- End stop for the slider of a small screw drive. It softens the last of the motor's swing until the controller sees the current rise and switches off.
- Sits on the flat floor of a round pocket, 18.06 mm in diameter. The floor can be cut anywhere from 2 to 5 mm beyond the slider's end position.
- A 6 mm rod slides through its middle and must not rub.
- The slider is 18 mm across. Its flat face, 17 mm across inside a 0.5 mm bevel, arrives at 4.5 mm/s and may press with up to 1,150 N.
- Dry, with grease from the screw about.
- 1,500 a year.

NBR stands grease, and a flat ring can be laser cut from sheet with no tool at all.

The ring is 7 mm inside, 17 outside and 3 thick. Glued to the floor, and centred by a stepped pin while the glue sets, it stays 0.5 mm off the rod and off the pocket's wall. Loose, it could slip sideways until it touched the rod, and wander along it. The gaps also set how it works. At first the rubber is free to bulge, and it yields softly. After about 0.5 mm of squeeze it has filled the pocket, since 3 x 188 / 228 = 2.5 mm, and it turns stiff. So the slider stops within a short, known distance even at full force. A full pocket also means that the rubber presses on the rod: over the last tenths of a millimetre the rod does rub, against the brief, and only before that does it run free. So the ring's bore must grow to 10 mm, and a brass sleeve, 7 mm inside, 9 outside and 2.5 high, must be glued to the floor round the rod, centred by the pin. The slider then lands on the sleeve after 0.5 mm of squeeze, before the rubber fills the room outside it at 3 x 148 / 193 = 2.3 mm, and the rubber stays off the rod. Even the full 1,150 N on the sleeve's 25 mm² is only 46 MPa, which brass bears.

At 1,150 N the mean pressure is 1,150 / 188 = 6 MPa. That is high for open rubber but bearable when it is enclosed; its life over many stops has to be tested.

The model, in CadQuery:

```python
"""Buffer. Takes the motor's swing when the slider reaches its end position, while the controller sees the current rise and stops it."""

import cadquery as cq

PUSH_D = 6
BUFFER_T = 3
SLIDER_R = 9

bore = PUSH_D + 1
outside = 2 * SLIDER_R - 1
length = BUFFER_T

result = cq.Workplane("XY").circle(outside / 2).circle(bore / 2).extrude(length)
```
